When a child bends the elbow fully, the prosthesis's forearm comes up close to the front of the upper-arm cuff. Give the cuff's lower front edge a soft, thicker border there.

Heights are from the elbow's axis; angles and radii are about the cuff's centre line, from the front. The cuff is a 3 mm layer of cloth-faced foam with an outside radius of 33.5 mm and its lower edge at 52.5 mm. Above, a webbing strap starts at 58 mm. On the outer side the yoke's strut begins 60° round from the front, on the inner side about 80°. At full bend the forearm's edge stands 47 mm high and 40 mm ahead of the centre line. The border is sewn on, gets sweaty and is washed with the cuff. One per arm, 200 a year.

The simplest border is a second thickness of the cuff's own foam, cut from the same sheet. It is 3 mm thick, washes and wears like the cuff, and adds no material to buy.

The strip is flush with the cuff's lower edge at 52.5 mm and 5 mm high, so it stops half a millimetre below the strap and neither rides on the other. It runs 55° to each side of the front. That covers the part which faces the forearm and ends short of the nearer strut, so the foam isn't pinched under it.

Its outside lies at 36.5 mm radius. The forearm's edge at full bend is 3.5 mm further out and 5.5 mm lower, so the two pass without touching. One seam along the lower edge holds it.

The part in build123d (millimetres):

```python
"""Cuff binding."""

import math
from build123d import *

BINDING = (33.5, 3, 52.5, 57.5, 305, 110)  # the padded edge in front


def polar(radius, angle):
    return radius * math.cos(math.radians(angle)), radius * math.sin(math.radians(angle))


def rod(start, end, d, mode=Mode.ADD):
    """A cylinder from one point to another, on the part being built."""
    start, end = Vector(start), Vector(end)
    add(Solid.make_cylinder(d / 2, (end - start).length, Plane(start, z_dir=end - start)), mode=mode)


def bore(start, end, d):
    rod(start, end, d, Mode.SUBTRACT)


def wrap(radius, thickness, low, top, first, sweep):
    """A strip rolled about Z."""
    with BuildPart() as strip:
        with BuildSketch(Plane.XZ.rotated((0, 0, first))):
            Polygon((radius, low), (radius + thickness, low), (radius + thickness, top), (radius, top), align=None)
        revolve(axis=Axis.Z, revolution_arc=sweep)
    return strip.part


def on_band(radius, angle, z):
    """A point at an angle from the front of the band, about its centre."""
    return Vector(*polar(radius, angle), z)


sizes = BINDING
holes = ()
notch = None

radius, thickness, _, top = sizes[:4]
with BuildPart() as layer:
    add(wrap(*sizes))
    if notch:
        first, sweep, low = notch
        add(wrap(radius - 1, thickness + 2, low, top + 1, first, sweep), mode=Mode.SUBTRACT)
    for angle, z, d in holes:
        bore(on_band(radius - 2, angle, z), on_band(radius + thickness + 1, angle, z), d)

result = layer.part
```
